- Roof of a gas-tight cabinet shell. It seats the exhaust filter and carries the blower.
- Datum: middle of the rear edge; x to the right, y forward.
- Shell: walls at x ±600; front plane at y 592. Front posts reach x ±677.
- Exhaust filter: 610 × 406 mm, centred at x 234, y 328, pressed up on a 20 mm wide gasket between stiff rails. Four M8 rods, ±325 and ±178 mm from its centre, pull down with 320 N each, from flanged nuts welded gas-tight on the roof and round the rods. 571 m³/h leaves here.
- Guard above: eight M5 studs, ±95 and ±285 by ±197 mm from the same centre.
- Blower: 12 kg, on two rails along x −500 and −160, y 90 to 570.
- In front: a cover on M5 studs at y 614, x 0 and ±560, with its inside at y 678; a mains inlet for a 27.5 × 32 mm cut-out at x 440, y 620.
- Gassed at 500 Pa; wiped with ethanol, bleach.
- 2,000 a year.

The filter needs a flat seat and the shell a tight lid, so the roof is a plain sheet without folds: 304, 1.5 mm thick, laser cut and welded on.

The exhaust opening is 570 × 366 mm, the filter less 20 mm on every side. The gasket bears over its full width, and the air leaves at 0.159 m³/s / 0.209 m² = 0.76 m/s.

The rods pull the sheet down about as hard as the gasket pushes it up, and close beside it. The clamp therefore loads the sheet round the filter, which the rails beside it keep flat.

The guard's studs are clinched, with flush heads. Their rows lie 197 mm from the filter's centre, within the gasket's band from 183 to 203 mm, so the gasket covers the heads.

In front, the same sheet runs on as a ledge to y 672, 6 mm short of the cover's inside. It is 1354 mm wide, out to the posts' outer faces. Cover studs and mains inlet sit there, outside the gassed space, so their holes cannot leak.

CAD program (CadQuery, mm):

```python
"""Top. Its rear edge lies on y = 0 and its front towards -y, so the brief's y is -y here."""

from math import cos, radians, sin
import cadquery as cq

T = 1.5
SEAL = 20
CLINCH_STUD = 5  # hole for an M5 self-clinching stud
SIDES = (-1, 1)  # left, right
HALF = 600
DEPTH = 775
SLOPE = 7
SIN, COS = sin(radians(SLOPE)), cos(radians(SLOPE))
HEIGHT = 1495
ROOF = HEIGHT - T
POST_X = 677
EXHAUST, EXHAUST_AT = (610, 406, 152), (234, -328)  # 24 x 16 x 6 in filter
HANGERS = [(s * 325, y) for s in SIDES for y in (-178, 178)]  # about the exhaust filter's middle
CANOPY_STUDS = [(x, s * 197) for x in range(-285, 286, 190) for s in SIDES]  # the exhaust gasket covers their flush heads


def at_height(z, w):
    """The place at height z that stands w before the sloping front."""
    return -DEPTH + (z * SIN - w) / COS, z


COVER_W = 88
COVER_STUDS = [(x, at_height(HEIGHT, 22)[0]) for x in (-560, 0, 560)]
INLET_AT = (440, at_height(HEIGHT, 28)[0])
INLET_CUT = (27.5, 32)


def patch(x0, y0, x1, y1):
    """A rectangular plate between two corners."""
    return (
        cq.Workplane("XY")
        .moveTo((x0 + x1) / 2, (y0 + y1) / 2)
        .rect(abs(x1 - x0), abs(y1 - y0))
        .extrude(T)
    )


def circles(d, places, middle=(0, 0)):
    return cq.Workplane("XY", origin=(*middle, 0)).pushPoints(places).circle(d / 2).extrude(T)


exhaust_opening = (
    cq.Workplane("XY", origin=(*EXHAUST_AT, 0))
    .rect(EXHAUST[0] - 2 * SEAL, EXHAUST[1] - 2 * SEAL)
    .extrude(T)
    .edges("|Z")
    .fillet(3)
)
inlet_opening = cq.Workplane("XY").moveTo(*INLET_AT).rect(*INLET_CUT).extrude(T)

top = (
    patch(-HALF, 0, HALF, at_height(ROOF, 0)[0])
    .union(patch(-POST_X, at_height(ROOF, -T)[0], POST_X, at_height(ROOF, COVER_W - 8)[0]))  # ledge under the cover
    .cut(exhaust_opening)
    .cut(circles(8.2, HANGERS, EXHAUST_AT))
    .cut(circles(CLINCH_STUD, CANOPY_STUDS, EXHAUST_AT))
    .cut(circles(CLINCH_STUD, COVER_STUDS))
    .cut(inlet_opening)
)

result = top
```
